In a vacuum regulator, a spring pulls a valve poppet up against its seat through a thin rod. That rod is your part. The poppet is at the bottom and a slotted spring cup at the top; both have M3 threads and are screwed on until they stop. The distance between the two stopping faces must be 41 mm, since it sets the spring's preload: the spring has 2.7 N/mm, and the valve's seat has 111 mm². The poppet offers 6 mm of thread and the cup 7.5 mm. Between them, the rod slides up to 4.5 mm in a 4.1 mm hole through a brass sleeve. The pull is 14 N at most. Room air flows past it. We build 10,000 regulators a year, with one rod in each.

An error in length becomes an error in vacuum: 0.1 mm changes the pull by 0.27 N, which is 24 mbar on 111 mm². So the length is fixed by two turned shoulders, 41 mm apart, and not by how far someone turns a nut.

The rod is drawn brass, 4 mm in diameter, so its sliding surface needs no turning. It has 0.1 mm of play in its hole.

Each end is an M3 spigot, 6 mm long. A relief 2.3 mm in diameter and 1.3 mm wide, next to each shoulder, lets poppet and cup screw right home. It is also the weakest section: 14 N on 4.2 mm² is 3.4 MPa, so strength isn't a concern. Chamfers of 0.4 mm start the threads.

The part in CadQuery (millimetres):

```python
"""Stem. Poppet and spring cup are screwed home on its shoulders, which fixes the preload."""

import cadquery as cq

NOSE_L = 13.5
STEM_D = 4
STEM_M = 3
STEM_THREAD = 6
FACING_T = 1
CUP_SEAT = 26.5
STEM_RELIEF = (2.3, 1.3)
POPPET_Z = -NOSE_L - FACING_T
STEM_FOOT, STEM_TOP = POPPET_Z - STEM_THREAD, CUP_SEAT + STEM_THREAD


def make_ring(outside, bore, height, z=0):
    return (
        cq.Workplane("XY", origin=(0, 0, z))
        .circle(outside / 2)
        .circle(bore / 2)
        .extrude(height)
    )


stem = (
    cq.Workplane("XY", origin=(0, 0, STEM_FOOT))
    .circle(STEM_M / 2)
    .extrude(STEM_TOP - STEM_FOOT)
    .edges("%CIRCLE")
    .chamfer(0.4)
)
stem = stem.union(
    cq.Workplane("XY", origin=(0, 0, POPPET_Z))
    .circle(STEM_D / 2)
    .extrude(CUP_SEAT - POPPET_Z)
)
for z in (POPPET_Z - STEM_RELIEF[1], CUP_SEAT):
    stem = stem.cut(make_ring(STEM_D, *STEM_RELIEF, z))

result = stem
```
